- Axle for one small planet gear in the first stage of a robot joint; 4,500 are needed a year.
- Datum: the front face of the steel carrier plate, mm to the rear.
- Carrier: plate 2.5 thick with a Ø4 through hole. The pin may not stand out in front.
- Ball bearing 5 x 13 x 4 inside the planet. Its inner ring is Ø7.6 outside; shield and outer ring turn and must stay free.
- Planet: 4 wide, level with the bearing, Ø19 over its teeth. It needs about 0.5 of air to the carrier.
- A fixed wall stands at 7.4.
- Load: 198 N sideways at mid-bearing, steady in direction on the pin.

One end sits in the carrier and the other in a bearing, and something must set the gap between them. A collar 0.5 thick does both jobs: it stops the pin on the plate and the bearing on the pin. At Ø7.4 it stays inside the inner ring's 7.6 and cannot rub the shield.

The front end is Ø4.02 for a press in the Ø4 hole and ends flush with the plate. The journal is Ø5.005, a light press in the bearing, and ends at 7.0, clear of the wall by 0.4.

Bending is greatest where the pin leaves the plate: 198 x 2.5/6.28 = 79 MPa on Ø4, which is low. The pin is turned from 100Cr6 and hardened through, so that pressing does not score its seats. Journal and spigot are then ground in one holding, which keeps the planet's axis true to the hole.

CAD program (OpenSCAD, mm):

```openscad
// Planet pin.

$fn = 96;

LEAD_IN = 0.3;
PRESS = 0.02;  // on the diameter of a pressed seat
SMALL_BORE = 5;
SMALL_W = 4;
JOURNAL_SHOULDER_D = 7.4;
PLATE_T = 2.5;
// the collar stops the pin on the carrier, and the planet's bearing on the pin
PIN_SPIGOT_D = 4;
PIN_COLLAR_T = 0.5;
PIN_JOURNAL_D = SMALL_BORE + 0.005;  // k5

// (diameter, z) corners as a face to revolve.
module half_section(points) {
    polygon([for (p = points) [p[0] / 2, p[1]]]);
}

PIN_JOURNAL_AT = PLATE_T + PIN_COLLAR_T;
PIN_LENGTH = PIN_JOURNAL_AT + SMALL_W;
PIN_PROFILE = [
    [PIN_SPIGOT_D + PRESS - 2 * LEAD_IN, 0],
    [PIN_SPIGOT_D + PRESS, LEAD_IN],
    [PIN_SPIGOT_D + PRESS, PLATE_T],
    [JOURNAL_SHOULDER_D, PLATE_T],
    [JOURNAL_SHOULDER_D, PIN_JOURNAL_AT],
    [PIN_JOURNAL_D, PIN_JOURNAL_AT],
    [PIN_JOURNAL_D, PIN_LENGTH - LEAD_IN],
    [PIN_JOURNAL_D - 2 * LEAD_IN, PIN_LENGTH]
];

rotate_extrude()
    half_section(concat([[0, 0]], PIN_PROFILE, [[0, PIN_LENGTH]]));
```
